The lift motor of a pipe crawler sticks out into the wet and needs a cover that is tight at 2 m depth and comes off without disturbing the motor. All lengths run from the flange of the sleeve that holds the motor. The sleeve has an M36 x 1 thread that ends 7 mm out, then a 33.9 mm land with a 1.5 mm O-ring at 14 mm, standing 34.6 mm across. The motor is 28 mm thick and ends at 76 mm. Its 4 mm lead leaves at the far end through an M12 x 1.5 gland. An arm swings past 21 mm from the motor's axis. Four M3 cap screws hold the flange, and their heads come within 19.9 mm of that axis. Twenty a year.

A screwed cup needs no screws of its own and seals on one ring, so I turn it from 6061-T6 bar.

The arm allows a radius of 21 mm, and the can takes 19.5, which leaves 1.5 mm. The flange's screw heads stand closer and leave 0.4 mm, so the can's mouth must not grow outward. Its 34 mm bore slides over the sleeve's land and squeezes the O-ring. The thread is larger than the bore on purpose: its crests stand at 34.9 mm, so the 34.6 mm ring passes them uncut. Between thread and bore lies a 2 mm relief, then a 0.5 mm lead-in for the ring. The wall is 2.5 mm, and 1.4 mm at the relief, the thinnest place.

The can is 92 mm long with a 6 mm end. Inside, that leaves 10 mm behind the motor, room for the gland's inner end and the start of the lead. The end carries the gland's thread on the axis, so the can turns round the lead while the gland's nut is slack. Slacken the nut before the can is screwed on or off, and tighten it last: a clamped lead would be twisted six or seven turns.

The part in OpenSCAD (millimetres):

```openscad
// Motor can. Screws onto the motor sleeve; z = 0 is its mouth, which lies on the sleeve's flange, and the can runs from there toward -z.

$fn = 96;

LEAD = 0.5;  // lead-in chamfer
GLAND_12_THREAD = 12;
MOUNT_W = 39;
MOUNT_D = 34;
CAN_THREAD = 36;
CAN_THREAD_L = 7;
CAN_L = 92;
CAN_END = 6;

thread = CAN_THREAD / 2;
relief = -CAN_THREAD_L - 2;
bore = MOUNT_D / 2;
floor_z = CAN_END - CAN_L;

module can() {
    rotate_extrude()
        polygon([
            [thread, 0],
            [MOUNT_W / 2 - 0.3, 0],
            [MOUNT_W / 2, -0.3],
            [MOUNT_W / 2, -CAN_L + 2],
            [MOUNT_W / 2 - 2, -CAN_L],
            [GLAND_12_THREAD / 2, -CAN_L],
            [GLAND_12_THREAD / 2, floor_z],
            [bore, floor_z],
            [bore, relief - LEAD],
            [bore + LEAD, relief],
            [thread + 0.1, relief],
            [thread + 0.1, -CAN_THREAD_L],
            [thread, -CAN_THREAD_L]
        ]);
}

can();
```
